On the end of a balancer's pull rod, this piece gathers the force of two nested springs, up to 25 kN in all (15 kN from the outer one), and moves with the rod inside a 260 mm bore. The rod has a 40 mm shank that ends in a shoulder, then 72 mm of M30 thread with a nut 46 mm across flats and 30 mm high; measured back from the shoulder, the outer spring (246 outside, 198 inside) must sit at 55 mm and the inner one (191 outside, 153 inside) at 51 mm. At the shortest stroke the barrel's floor, with a 90 mm hole in its middle, comes to 72 mm behind the shoulder; its corner slopes from 240 mm across at the floor to the full bore 18 mm nearer the shoulder. Two M16 service screws press on the disc's back 68 mm from the axis. Yearly need: 1,500.

The force comes in on two rings and leaves through one nut, so the disc is thin at the rim and thick at the hub. It is turned from S355 and blackened.

Steps centre each spring by its inside: 196 mm for the outer, 151 mm for the inner, each with 1 mm of room a side. The 240 mm rim clears the bore by 10 mm. At the shortest stroke it nears the floor's sloping corner, so the last 4 mm of its back are stepped in to 216 mm, which leaves a little over 4 mm there.

At the 151 mm step the disc is 16 mm thick. Taken as a strip, it sees about 32 MPa there at full force. At the nut's edge, a 46 mm circle where 36 mm of steel carries 1,950 N m, the same sum gives about 62 MPa. The weakest section is the hub's wall where the nut's recess passes the plate's front face: 15 mm of steel, from 80 to 110 mm across, carries 1,340 N m on a 95 mm circle. That is about 120 MPa in bending and 6 MPa in pull, together less than half of S355's yield.

The hub is 67 mm long. Its back has an 80 mm recess 31 mm deep, which hides the nut and leaves room for a socket, and the disc stays 5 mm off the barrel's floor. Between nut and shoulder 36 mm of steel is clamped. The nut presses with 25 kN on 955 mm², or 26 MPa. The bore is 29.97 mm. It slides over an M30 thread, whose crests measure 29.96 mm at most in the usual 6g, and is a light press only where the rod is left plain at 30 mm. Either way the nut holds the disc against the shoulder.

The model, in CadQuery:

```python
"""Spring disc. Its back lies on z = 0, and the rod's shoulder meets it at z = 67."""

import cadquery as cq

LEAD_IN = 0.5
PRESS = 0.03
SPRINGS = {"Outer spring": (246, 24, 8.75, 750), "Inner spring": (191, 19, 11.5, 740)}
SPRING_STEP = 4
DISC_RIM = 12
DISC_HUB = 36
DISC_T = 67
(OUTER_OD, OUTER_ID), (INNER_OD, INNER_ID) = ((outside, outside - 2 * wire) for outside, wire, *_ in SPRINGS.values())
SPRING_DISC = ([(216, 4), (OUTER_OD - 6, DISC_RIM), (OUTER_ID - 2, DISC_RIM + SPRING_STEP), (INNER_ID - 2, 30), (110, DISC_T)],
               [(80, DISC_T - DISC_HUB), (30 - PRESS, DISC_T)])


def turned(steps):
    """Coaxial cylinders stacked up from z = 0, each step a (diameter, top)."""
    body, foot = cq.Workplane("XY"), 0
    for d, top in steps:
        body = body.union(cq.Workplane("XY", origin=(0, 0, foot)).circle(d / 2).extrude(top - foot))
        foot = top
    return body


outside, inside = SPRING_DISC
disc = turned(outside).cut(turned(inside))

# a lead-in on every outer corner; these (diameter, height) are the inner ones, which stay sharp
inner_corners = [
    (216, 4),
    (OUTER_ID - 2, DISC_RIM),
    (INNER_ID - 2, DISC_RIM + SPRING_STEP),
    (110, 30),
    (80, DISC_T - DISC_HUB),
]
result = (
    disc.edges("%CIRCLE")
    .filter(lambda e: (round(2 * e.radius(), 2), round(e.Center().z, 2)) not in inner_corners)
    .chamfer(LEAD_IN)
)
```
